Two of these a year carry the drive wheels of a lawn mower on their gear motors, outdoors and in wet grass, and must pass the motor's stall torque of 18 N m. Measured outward from the shaft's shoulder, the shaft is 11.9 mm in diameter behind it; beyond it comes a 9.9 mm round with two sharp-cornered flats 8.0 mm apart for 9 mm, then an M8 thread to 18 mm. The gearbox neck ends 3 mm behind the shoulder, bolt heads leave a radius of 19 mm free, and the 4 mm aluminium wheel has its inner face at 6 mm and a 14.3 mm hole with flats 11.3 mm apart, held by an M8 nut with a 17.9 mm flange at 15 N m.

Small flats under 18 N m call for steel. Free-cutting bar turns quickly, and zinc plating keeps off rust. The bore has flats 8.1 mm apart, with reliefs of 1.6 mm radius at their ends, so that no fillet from the cutter fouls the shaft's sharp corners. Under torque these corners still bear on the flats, just short of the flats' ends. A counterbore 12 mm wide and 2 mm deep centres the hub on the full shaft and seats on its shoulder, which leaves 1 mm to the gearbox neck.

A 34 mm flange backs the wheel and stays inside the bolt heads. The spigot, 14 mm with flats at 11 mm, is 3.7 mm long, so it ends 0.3 mm inside the wheel and the nut clamps the wheel itself. At 15 N m the nut pulls about 15/(0.2 x 0.008) = 9,400 N. Friction on the flange's face, at 8 mm radius, then passes 0.15 x 9,400 x 0.008 = 11 N m to the wheel, and the spigot's flats take the rest at a stall.

CAD program (build123d, mm):

```python
"""Wheel hub. Z points outward from the gearbox; z = 0 is the hub's inner end, so the shaft's shoulder lies at z = 2."""

from build123d import *

HUB_BOSS_D, HUB_BOSS_L, HUB_FLANGE_D, HUB_L = 18, 5, 34, 8
SPIGOT_D = 14
SPIGOT_FLATS = 11
SPIGOT_L = 3.7
HUB_BORE_D, HUB_BORE_FLATS, HUB_RELIEF_X, HUB_RELIEF_R = 10, 8.1, 3, 1.6  # the reliefs keep the cutter's fillets clear of the shaft's sharp corners
HUB_SEAT_DEPTH, HUB_CHAMFER = 2, 0.4
MOTOR_SHAFT_D = 12
SIDES = (-1, 1)
UP = (0, 0, 1)
BASE = (Align.CENTER, Align.CENTER, Align.MIN)


def two_flats(d, across):
    """A round of diameter d with two flats along X."""
    with BuildSketch(mode=Mode.PRIVATE) as section:
        Circle(d / 2)
        Rectangle(2 * d, across, mode=Mode.INTERSECT)
    return section.sketch


def turned(*outline):
    """Half section on the plane XZ from (radius, height) corners, to revolve about Z."""
    with BuildSketch(Plane.XZ, mode=Mode.PRIVATE) as section:
        Polygon(*outline, align=None)
    return section.sketch


def hub_bore():
    with BuildSketch(mode=Mode.PRIVATE) as bore:
        add(two_flats(HUB_BORE_D, HUB_BORE_FLATS))
        Rectangle(2 * HUB_RELIEF_X, HUB_BORE_FLATS)
        with GridLocations(2 * HUB_RELIEF_X, HUB_BORE_FLATS - 2 * HUB_RELIEF_R, 2, 2):
            Circle(HUB_RELIEF_R)
    return bore.sketch


top, c = HUB_L + SPIGOT_L, HUB_CHAMFER
with BuildPart() as hub:
    revolve(turned((0, 0), (HUB_BOSS_D / 2 - c, 0), (HUB_BOSS_D / 2, c), (HUB_BOSS_D / 2, HUB_BOSS_L), (HUB_FLANGE_D / 2, HUB_BOSS_L), (HUB_FLANGE_D / 2, HUB_L),
                   (SPIGOT_D / 2, HUB_L), (SPIGOT_D / 2, top - c), (SPIGOT_D / 2 - c, top), (0, top)).faces(), Axis.Z)
    with Locations(*[(0, s * (SPIGOT_FLATS + SPIGOT_D) / 2, HUB_L) for s in SIDES]):
        Box(SPIGOT_D, SPIGOT_D, SPIGOT_L, align=BASE, mode=Mode.SUBTRACT)
    extrude(hub_bore(), amount=top, dir=UP, mode=Mode.SUBTRACT)
    Cylinder(MOTOR_SHAFT_D / 2, HUB_SEAT_DEPTH, align=BASE, mode=Mode.SUBTRACT)
    Cone(MOTOR_SHAFT_D / 2 + c, 0, MOTOR_SHAFT_D / 2 + c, align=BASE, mode=Mode.SUBTRACT)

result = hub.part
```
